- Stands a cable connector off the flat side of an encoder's cover, so that its tail stays outside.
- Datum: the connector's axis and the cover's flat, which is 42.4 mm wide with a 22 mm window.
- Connector: flange 34.9 mm square, four screw holes on a 26.97 mm square. Behind the flange, a tail of 25.4 mm diameter is 8 mm long; solder cups reach 12 mm.
- The cups must end at least 2 mm short of the flat, so that nine wires can bend into the window.
- The flange may sit at most 20 mm off the flat.
- Four 4-40 screws (2.85 mm) pass through to the cover, 200 N each, and must not work loose.
- Each face is sealed by a 1.5 mm soft gasket that should end up 1 mm thick.
- Dust, 0 to 70 °C. Yearly need: 4,000.

Cups of 12 mm plus 2 mm of free space ask for at least 14 mm; the block is 14.3 mm over all. It is sawn from 38.1 mm square bar in aluminium 6061-T6. The bar's sides need no milling, and a part this plain needs no casting die.

A 26.5 mm bore leaves 0.55 mm round the connector's tail. Four 3.2 mm holes pass the screws.

If the screws clamped through soft gaskets, they would lose their tension as the gaskets settle. So each face is milled down by 1 mm round the screw holes, which leaves lands 4.8 mm across. The lands stop the gaskets at 1 mm and carry the clamping force metal on metal: 200 N on 10 mm² is 20 MPa. The body between the lands is 12.3 mm thick. Both faces are alike, so the block can go in either way round.

The model, in CadQuery:

```python
"""Spacer block."""

import cadquery as cq

CLEAR_D = 3.2
BLOCK = 38.1
BLOCK_T = 12.3
BLOCK_BORE = 26.5
LAND_D, LAND_H = 4.8, 1  # round each screw hole, on both faces: the screws clamp metal on metal
SHELL_OUT = BLOCK_T + 2 * LAND_H
SHELL_PITCH = 26.97


def square(pitch):
    return cq.Workplane("XY").rarray(pitch, pitch, 2, 2)


lands = square(SHELL_PITCH).circle(LAND_D / 2).extrude(SHELL_OUT)
holes = square(SHELL_PITCH).circle(CLEAR_D / 2).extrude(SHELL_OUT)

block = (
    cq.Workplane("XY")
    .workplane(offset=LAND_H)
    .rect(BLOCK, BLOCK)
    .circle(BLOCK_BORE / 2)
    .extrude(BLOCK_T)
    .union(lands)
    .cut(holes)
)

result = block
```
